- Purpose: takes a servomotor's torque down to the large gear of a robot's base drive.
- Datum: motor flange face, measured along the shaft away from the motor.
- Motor shaft: 35 diameter, shoulder at 5, end at 55, key 10 wide, M8 thread in the end.
- Mating gear: module 2, 104 teeth, case-hardened, face from 117 to 139, centre distance 130.
- Lip seal for a 50 shaft, from 12 to 24.
- Ball bearing 50 × 110 × 27, from 63 to 90. Its outer ring floats, so the motor shaft alone fixes the gear's position.
- Peak torque 44 N m, up to 4,000 rpm, both directions, in grease.
- 400 a year.

The 130 mm centres and the mate's 104 teeth fix 26 teeth. The teeth sit more than 60 mm beyond the end of the motor shaft, so gear and shaft extension are one piece of 16MnCr5: turned, hobbed, case-hardened, then ground on journal and bore. Last, a gear works hones the flanks back to size, to ISO 1328 grade 7 about the ground bore.

Tooth force is 44 / 0.026 = 1.7 kN. Over the 22 mm of shared face that bends the teeth at about 110 MPa. The pinion is 24 mm wide, so it covers its mate at both ends.

Behind the teeth a 46 mm neck lies below the 47 mm root circle, and the hob runs out there. The neck is 16 mm long, so the hob should be no more than 50 mm in diameter, which needs 15.6 mm; one of 63 mm needs 17.8 mm and would cut into the collar. A 58 mm collar backs the bearing, and a circlip holds it from the other side. The 50 mm journal runs on under the seal and ends in a cone that opens the lip.

A long M8 screw through the middle pulls the end face against the motor's shoulder. A groove in the bore gives the keyway tool room to run out.

CAD program (FreeCAD, mm):

```python
"""J1 input gear. The motor flange face is at z = 405 and the shaft points to -z, so a distance d in the brief lies at z = 405 - d."""

import FreeCAD as App
import Part
from FreeCAD import Vector
from math import acos, cos, degrees, pi, radians, sin, tan

Z = Vector(0, 0, 1)
LEAD_IN = 0.5
TIGHT = 0.012
CLEAR = {3: 3.4, 4: 4.5, 5: 5.5, 6: 6.6, 8: 9, 10: 11, 12: 13.5, 16: 17.5, 20: 22}
SINK = {5: 10, 6: 11, 8: 15, 10: 17.5, 12: 20}  # counterbores for cap screws


def polar(radius, angle, centre=(0, 0)):
    return centre[0] + radius * cos(radians(angle)), centre[1] + radius * sin(radians(angle))


J1_MOTOR_SHAFT, J1_MOTOR_KEY = 35, 10
SHAFT_SHOULDER = 5  # ahead of a motor's flange face
BACKLASH = 0.1
J1_TEETH = (26, 104)
J1_MODULE = 2

HEAD_TOP = 320
J1_SEAT_H = 85
J1_MOTOR_FACE = HEAD_TOP + J1_SEAT_H
KEYS = {3: (3, 1.8, 1.4), 4: (4, 2.5, 1.8), 5: (5, 3, 2.3), 6: (6, 3.5, 2.8), 8: (7, 4, 3.3), 10: (8, 5, 3.3)}  # DIN 6885: height, depth in the shaft and in the hub; hollow shafts take the size that their wall leaves room for
CIRCLIPS = {12: (11.5, 1, 16), 15: (14.3, 1, 19), 20: (19, 1.2, 23.5), 32: (30.3, 1.5, 38), 35: (33, 1.5, 41), 45: (42.5, 1.75, 52), 50: (47, 2, 58), 65: (62, 2.5, 74)}  # DIN 471: groove, thickness, outside
CLIP_PLAY = 0.1


def gap_flank(module, count, backlash=BACKLASH):
    """Root, foot, middle and tip of an involute flank, as (radius, angle from the middle of the gap)."""
    pitch, pressure = module * count / 2, radians(20)
    base, root, tip = pitch * cos(pressure), pitch - 1.25 * module, pitch + 1.1 * module

    def angle(radius):
        roll = acos(min(1, base / radius))
        return degrees((pi / 2 + backlash / module) / count + tan(roll) - roll - tan(pressure) + pressure)

    foot = max(base, root + 0.2 * module)
    return [(root, angle(foot) - degrees(0.12 * module / root)), *[(r, angle(r)) for r in (foot, (foot + tip) / 2, tip)]]


def gap_wire(left, right, crown):
    """A tooth gap from the four points of each flank."""
    return Part.Wire([
        Part.LineSegment(left[0], left[1]).toShape(),
        Part.Arc(left[1], left[2], left[3]).toShape(),
        Part.LineSegment(left[3], crown).toShape(),
        Part.LineSegment(crown, right[3]).toShape(),
        Part.Arc(right[3], right[2], right[1]).toShape(),
        Part.LineSegment(right[1], right[0]).toShape(),
        Part.LineSegment(right[0], left[0]).toShape(),
    ])


module, count, start, end = J1_MODULE, J1_TEETH[0], 265, 289
J1_BEARING = HEAD_TOP - 5
J1_SHAFT_ROOT = J1_MOTOR_FACE - SHAFT_SHOULDER

tip = module * (count + 2) / 2
seat = (50 + TIGHT) / 2
groove = CIRCLIPS[50][0] / 2
clip = J1_BEARING + 27
clip_end = clip + CIRCLIPS[50][1] + CLIP_PLAY
sink, clear, bore = SINK[8] / 2, CLEAR[8] / 2, J1_MOTOR_SHAFT / 2
relief = 43 / 2

# (radius, z), up the outside
outside = [
    (tip - LEAD_IN, start), (tip, start + LEAD_IN), (tip, end - LEAD_IN), (tip - LEAD_IN, end),
    (23, end), (23, 305),
    (29 - LEAD_IN, 305), (29, 305 + LEAD_IN), (29, J1_BEARING - LEAD_IN), (29 - LEAD_IN, J1_BEARING),
    (seat, J1_BEARING),
    (seat, clip), (groove, clip), (groove, clip_end), (seat, clip_end),
    (seat, J1_SHAFT_ROOT - 5), (46.5 / 2, J1_SHAFT_ROOT),
]
# and down the bore
inside = [
    (bore + LEAD_IN, J1_SHAFT_ROOT), (bore, J1_SHAFT_ROOT - LEAD_IN),
    (bore, J1_SHAFT_ROOT - 49), (relief, J1_SHAFT_ROOT - 49), (relief, J1_SHAFT_ROOT - 53), (bore, J1_SHAFT_ROOT - 53),
    (bore, 340), (clear + LEAD_IN, 340), (clear, 340 - LEAD_IN),
    (clear, 273 + LEAD_IN), (clear + LEAD_IN, 273), (sink, 273),
    (sink, start + LEAD_IN), (sink + LEAD_IN, start),
]
points = [Vector(r, 0, z) for r, z in outside + inside]
profile = Part.Face(Part.makePolygon(points + points[:1]))
# Start the turn in the middle of a tooth gap, so that no tooth has a seam
profile.rotate(Vector(0, 0, 0), Z, 180 / count)
part = profile.revolve(Vector(0, 0, 0), Z, 360)

flank = gap_flank(module, count)
left, right = ([Vector(*polar(r, side * a), start) for r, a in flank] for side in (1, -1))
gap = Part.Face(gap_wire(left, right, Vector(flank[3][0] + module, 0, start))).extrude(Z * (end - start))
gaps = [gap.rotated(Vector(0, 0, 0), Z, (k + 0.5) * 360 / count) for k in range(count)]
part = part.cut(gaps)

keyway = Part.makeBox(bore + KEYS[J1_MOTOR_KEY][2], J1_MOTOR_KEY, 50, Vector(0, -J1_MOTOR_KEY / 2, J1_SHAFT_ROOT - 50))
part = part.cut(keyway)

result = part
Part.show(result)
```
